A small strain-wave gear in a robot's wrist is driven by a shaft that needs a bearing at its input end. This part holds that bearing.

Distances run from the gear ring's seat toward the input.
- The gear ring is Ø50 and 6 mm wide, in a Ø50 housing bore that continues to 8 mm. Six M3 screws on Ø44 pass through the ring into the housing.
- Inside the ring turns a thin toothed cup, Ø35.4, which ends level with the ring at 6 mm.
- A rotating hub, Ø14.6, ends at 10 mm.
- Ball bearing 6 × 15 × 5, shielded, from 10.5 to 15.5 mm; it goes in from the gear side.
- A mitre gear's back lies at 17 mm. A Ø12 shim fills the 1.5 mm between it and the bearing's inner ring, and turns with them.
- Free room round the part: Ø51 up to 12.5 mm, then Ø27.5.
- Up to 5,000 rpm, with about 60 N of gear force.
- Grease must flow from the gear to the mitre gear's side.
- Quantity: 400 a year.

Shaft and gear ring must share one axis, so the cap centres in the same Ø50 bore as the ring. Its flange is Ø49.98 and 3 mm thick, of which 2 mm lie in the bore. The six screws that hold the ring clamp the cap as well.

It is turned from 6061-T6 bar, with the holes drilled on the mill. Aluminium is enough for 60 N.

A Ø26 neck runs to 16.5 mm, 0.5 mm short of the mitre gear, and clears the Ø27.5 room. Inside, a recess of Ø37, 1 mm deep, clears the toothed cup, and Ø18 clears the hub. The bearing's bore is Ø15.02: its outer ring slides in with retaining compound, so no press force goes through the balls. A lip of Ø12.5 at the end stops the ring, and clears the turning shim by 0.25 mm all round.

The shielded bearing would block the grease, so six Ø3.4 holes on Ø31 lead it through the flange.

The model, in FreeCAD:

```python
"""Input cap."""

import math
import FreeCAD as App
import Part
from FreeCAD import Vector

LEAD_IN = 0.5
SLIP = 0.02
CLEAR = {3: 3.4, 4: 4.5, 5: 5.5, 6: 6.6, 8: 9, 10: 11}
ORIGIN = (0, 0)


def polar(r, angle, centre=ORIGIN):
    return centre[0] + r * math.cos(math.radians(angle)), centre[1] + r * math.sin(math.radians(angle))


def ring(pcd, count, start=0, centre=ORIGIN):
    return [polar(pcd / 2, start + 360 * k / count, centre) for k in range(count)]


CUP_OD = 50
CUP_W = 6
CUP_PCD = 44
CUP_HUB_TOP = 10.5
CUP_SCREWS = ring(CUP_PCD, 6)
B696 = (6, 15, 5)
T_BYPASS = ring(31, 6, 30)
INPUT_CAP_FLANGE = CUP_W + 3
INPUT_BEARING_Z = CUP_HUB_TOP
INPUT_BEARING_END = INPUT_BEARING_Z + B696[2]


def input_cap_rows(end, mouth):
    return ([(CUP_OD - SLIP, CUP_W, INPUT_CAP_FLANGE), (26, INPUT_CAP_FLANGE, end)],
            [(37, CUP_W, CUP_W + 1), (18, CUP_W + 1, INPUT_BEARING_Z - 0.3), (B696[1] + SLIP, INPUT_BEARING_Z - 0.3, INPUT_BEARING_END), (mouth, INPUT_BEARING_END, end)])


INPUT_CAP = input_cap_rows(INPUT_BEARING_END + 1, 12.5)


def contour(rows, outside):
    """(diameter, z) along one side of a turned piece, with a chamfer on each corner that stands out."""
    points, sign = [], 1 if outside else -1
    for k, (d, z0, z1) in enumerate(rows):
        ends = []
        for j, z, inward in ((k - 1, z0, 1), (k + 1, z1, -1)):
            step = sign * (d - rows[j][0]) / 2 if 0 <= j < len(rows) else 2
            c = round(min(LEAD_IN, step / 2, (z1 - z0) / 4, d / 25), 1)
            ends.append([(d - 2 * sign * c, z), (d, z + inward * c)] if c > 0 else [(d, z)])
        points += ends[0] + ends[1][::-1]
    return points


def turned(rows):
    outside, inside = rows
    section = contour(outside, True) + contour(inside, False)[::-1]
    points = [Vector(d / 2, 0, z) for d, z in section]
    face = Part.Face(Part.makePolygon(points + points[:1]))
    return face.revolve(Vector(0, 0, 0), Vector(0, 0, 1), 360)


def drill(places, d, start, end):
    return [Part.makeCylinder(d / 2, end - start, Vector(x, y, start)) for x, y in places]


piece = turned(INPUT_CAP)

# screws
holes = drill(CUP_SCREWS, CLEAR[3], CUP_W - 0.3, INPUT_CAP_FLANGE + 1)
# grease bypass
holes += drill(T_BYPASS, CLEAR[3], CUP_W + 1 - 0.3, INPUT_CAP_FLANGE + 1)

result = piece.cut(holes)
Part.show(result)
```
